- The sliding half of a slip clutch in a toy robot's shoulder. It lets a child raise the arm against the drive.
- Datum: the shaft's axis, z = 0 at the face that the spring presses.
- Shaft: acetal, square. Across its flats it measures 5.93 mm at z = 0 and 5.86 mm at z = 3.6. It enters from the spring's side.
- Spring: 12.6 mm outside, 1.4 mm wire, 22 N at rest, 9 N/mm.
- Crank: an acetal disc of 16 mm with its face at z = 4.1. It has 24 V-shaped teeth 0.5 mm high, between radii 5.4 and 7.7 mm.
- Motion: turns with the shaft and slides 0.5 mm as it slips.
- Slip torque wanted: about 0.16 N m. It must hold 0.05 N m.
- Greased. 200,000 a year.

It slides on acetal at both the teeth and the square. Acetal on acetal wears and squeaks, so the dog is nylon, injection moulded.

The disc matches the crank: 16 mm across, with 24 teeth that settle the arm every 15°. The flanks rise at about 31°. When the teeth ride over each other the spring gives 22 + 0.5 × 9 = 26 N, and 26 N × 6.55 mm × tan 37° = 0.13 N m. Friction on the square adds to that, so 0.16 N m is plausible but has to be tested.

The body is 3.6 mm thick, and 2.9 mm of that guides the dog on the shaft. The play there would let it tilt by about 3°, so it is the spring, pressing it on the whole ring of teeth, that keeps it level. Its hole is 6.05 mm, 0.12 to 0.19 mm wider than the tapering shaft, so it slides without jamming. The hole flares on the spring's side, where the shaft enters.

CAD program (CadQuery, mm):

```python
"""Clutch dog."""

import math
import cadquery as cq

SQUARE = 6.4
DISC_D = 16
DOG_T = 3.6
TEETH = 24
TOOTH_H = 0.5

BORE = SQUARE - 0.35
LEAD_IN = 0.4  # growth of the square on each side at the bottom face
LEAD_IN_H = 0.7


def clutch_tooth(root):
    """A shallow V tooth on the face z = root, pointing along +x."""
    half = math.radians(180 / TEETH - 0.3)
    r0, r1 = DISC_D / 2 - 2.6, DISC_D / 2 - 0.3

    def vee(r):
        return [
            (-r * math.sin(half), root - 0.01),
            (r * math.sin(half), root - 0.01),
            (0, root + TOOTH_H - 0.02),
        ]

    return (
        cq.Workplane("YZ")
        .workplane(offset=r0 * math.cos(half))
        .polyline(vee(r0)).close()
        .workplane(offset=(r1 - r0) * math.cos(half))
        .polyline(vee(r1)).close()
        .loft(ruled=True)
    )


def make_clutch_dog():
    # A square bore that stands on its corner
    body = (
        cq.Workplane("XY")
        .circle(DISC_D / 2)
        .polygon(4, BORE * math.sqrt(2))
        .extrude(DOG_T)
    )
    lead_in = (
        cq.Workplane("XY")
        .polygon(4, (BORE + 2 * LEAD_IN) * math.sqrt(2))
        .workplane(offset=LEAD_IN_H)
        .polygon(4, BORE * math.sqrt(2))
        .loft(ruled=True)
    )
    body = body.cut(lead_in)

    # A crown of shallow V teeth
    tooth = clutch_tooth(DOG_T)
    for k in range(TEETH):
        body = body.union(tooth.rotate((0, 0, 0), (0, 0, 1), 360 * k / TEETH))
    return body


result = make_clutch_dog()
```
